A stereo camera must hang between two plastic side plates of an underwater vehicle. This crosspiece carries it from below. All positions are from the camera's lengthwise axis.

- The camera housing, of anodised aluminium, is an oval 292 mm wide and 134 mm high with round ends. Its flat underside has two M5 threads, 36 mm each side of centre, that take 7 mm of screw.
- The side plates' inner faces are 147 mm to each side. Each has an M6 clearance hole 57 mm below the axis, in line with the M5 threads.
- Another member touches the housing's underside from 10.5 mm behind that line and keeps the camera from nodding.
- The camera weighs 5.8 kg; allow three times that for a hard set-down.
- The deck may come within 100 mm below the axis.
- Sea water. The camera comes off for service. 40 a year.

Three times the camera's weight is 171 N. Rather than hang that on two screws, I let the housing rest in the bar. Its top is cut to the housing's oval, so the round ends bear on the bar near the side plates, where little bending results.

Acetal doesn't corrode and is softer than the housing's anodised surface. The bar is milled from 20 mm stock, 294 mm long. It is 10 mm high under the housing and rises to 30 mm at its ends, which gives the plate joints enough material. Its underside is 77 mm below the axis, clear of the deck.

Each end has an 8 mm hole, 16 mm deep, for a metal M6 insert, because threads in plastic wouldn't survive repeated service. Common M6 inserts for plastic need about 8 mm; a 7 mm hole would be about 1 mm too small for them. 6 mm of acetal remains on each side. If the maker of the chosen insert gives another size, the hole follows that.

The two M5 screws enter from below through stepped holes for flanged steel sleeves. The sleeves take the clamping force, so the plastic doesn't creep, and the screw heads end flush with the underside.

The model, in FreeCAD:

```python
"""Cradle bar. Carries the stereo housing between the side plates. Lies flat, about the housing's middle."""

import FreeCAD as App
import Part
from FreeCAD import Vector

INSERT = {4: (5, 8), 6: (8, 12)}  # hole's width, insert's length
LIMITER, LIMITER_FLOOR, LIMITER_FLANGE_T = {4: (4.3, 6, 9), 5: (5.3, 7, 10)}, 4, 1  # steel sleeves that take a screw's load off plastic: bore, across, flange
SIDES = (1, -1)
PLATE_X = 147
CRADLE_BAR_T = 20
CRADLE_BAR_Z = (33, 63)
LOW_BOLT_Z = 53
STEREO_Z = 110
STEREO_W = 292
STEREO_H = 134
STEREO_HALF = (STEREO_W - STEREO_H) / 2
STEREO_MOUNT_X = 36


def bore(shape, places, diameter, depth):
    """Plain holes, down from each place."""
    for origin, z in places:
        shape = shape.cut(Part.makeCylinder(diameter / 2, depth, origin, z * -1))
    return shape


def limiter_seat(shape, places, size, sunk):
    """Stepped holes for flanged sleeves; the screws' heads bear at the places."""
    _, across, flange = LIMITER[size]
    shape = bore(shape, places, across + 0.1, LIMITER_FLANGE_T + LIMITER_FLOOR)
    return bore(shape, [(origin + z * sunk, z) for origin, z in places], flange + 0.5, sunk + LIMITER_FLANGE_T)


def stadium(radius, z=0):
    """The stereo housing's oval at that end radius."""
    h = STEREO_HALF
    return Part.Face(Part.Wire([
        Part.LineSegment(Vector(-h, -radius, z), Vector(h, -radius, z)).toShape(),
        Part.Arc(Vector(h, -radius, z), Vector(h + radius, 0, z), Vector(h, radius, z)).toShape(),
        Part.LineSegment(Vector(h, radius, z), Vector(-h, radius, z)).toShape(),
        Part.Arc(Vector(-h, radius, z), Vector(-h - radius, 0, z), Vector(-h, -radius, z)).toShape(),
    ]))


def block(x, y, z):
    """A box between the given pairs of coordinates."""
    return Part.makeBox(abs(x[1] - x[0]), abs(y[1] - y[0]), abs(z[1] - z[0]), Vector(min(x), min(y), min(z)))


MOUNT_GRIP = LIMITER_FLOOR + LIMITER_FLANGE_T

low, high = (z - STEREO_Z for z in CRADLE_BAR_Z)
bar = block((-PLATE_X, PLATE_X), (low, high), (-CRADLE_BAR_T / 2, CRADLE_BAR_T / 2))
bar = bar.cut(stadium(STEREO_H / 2, -CRADLE_BAR_T).extrude(Vector(0, 0, 2 * CRADLE_BAR_T)))
bar = bore(bar, [(Vector(s * PLATE_X, LOW_BOLT_Z - STEREO_Z, 0), Vector(s, 0, 0)) for s in SIDES], INSERT[6][0], INSERT[6][1] + 4)
bar = limiter_seat(bar, [(Vector(s * STEREO_MOUNT_X, -STEREO_H / 2 - MOUNT_GRIP, 0), Vector(0, -1, 0)) for s in SIDES], 5, 10)

result = bar
Part.show(result)
```
